This terminal takes one phase of a drone motor's winding down to a plug-in controller. Measure from the motor's sole, up.

At the top, near z 5, two ends of 0.71 mm enamelled wire are soldered on; the coils above reach down to z 6.6, so stay below z 5.5. At the bottom, a spring contact for a 3 mm pin has its mouth at z -5.1 and is 5.6 mm deep. In between, a rubber seal is formed round the terminal, inside 5.5 mm holes from z 5.1 to 2.8 and from 0 to -2; from z 2.8 to 0 the seal is 7.4 mm across. The terminal must not slide in the rubber when the controller is plugged on or pulled off.

Current: 22 A at full throttle. The top may get damp. Make 15,000 a year.

A straight turned pin does this job, in C360 brass with gold over nickel for the contact. It is 3 mm across and 15.4 mm long, from z 5.1 to z -10.3, so 5.2 mm of it enters the contact. The lower end has a 0.8 mm chamfer.

The wires go into a cup in the top, 1.8 mm wide and 2.5 mm deep. Two 0.71 mm wires side by side take 1.42 mm, which leaves room for solder, and the joint adds little to the height under the coils. The cup leaves the smallest section, 4.5 mm², where 22 A is 4.9 A/mm² over a very short length.

A 4.4 mm collar, 1.4 mm thick, holds the pin in the rubber. It sits from z 0.7 to 2.1, in the middle of the seal's wide part, where there is 1.5 mm of rubber round it. In the 5.5 mm holes it would leave only 0.55 mm.

The part in CadQuery (millimetres):

```python
"""Phase pin. z = 0 is the sole of the motor. Two ends of the winding are soldered into its cup."""

import cadquery as cq

DRUM_HALF = 8.6
LUG_DROP = 26
BOARD_LEVEL = 6.5
RIM_LOW = 2.8
DECK = 5.1
BOARD_T = 1.6
PIN_D, PIN_POINT, PIN_IN = 3, 0.8, 5.2
CONTACT_HIGH = 4
PIN_COLLAR, PIN_COLLAR_T, PIN_CUP, PIN_CUP_DEEP = 4.4, 1.4, 1.8, 2.5
ARM_Z = LUG_DROP
COVER_Z, BASE_Z = ARM_Z - DRUM_HALF, ARM_Z + DRUM_HALF
BOARD_Z = COVER_Z + BOARD_LEVEL
PHASE_TIP = BOARD_Z + BOARD_T + CONTACT_HIGH - PIN_IN - BASE_Z  # from the sole of the motor

r, tip, collar = PIN_D / 2, PHASE_TIP, (RIM_LOW - PIN_COLLAR_T) / 2
pin = (
    cq.Workplane("XZ")
    .polyline([(0, tip), (r - PIN_POINT, tip), (r, tip + PIN_POINT), (r, DECK), (0, DECK)])
    .close()
    .revolve(360, (0, 0, 0), (0, 1, 0))
    .union(cq.Workplane("XY", origin=(0, 0, collar)).circle(PIN_COLLAR / 2).extrude(PIN_COLLAR_T))
    .faces(">Z")
    .workplane(origin=(0, 0, DECK))
    .hole(PIN_CUP, PIN_CUP_DEEP)
)

result = pin
```
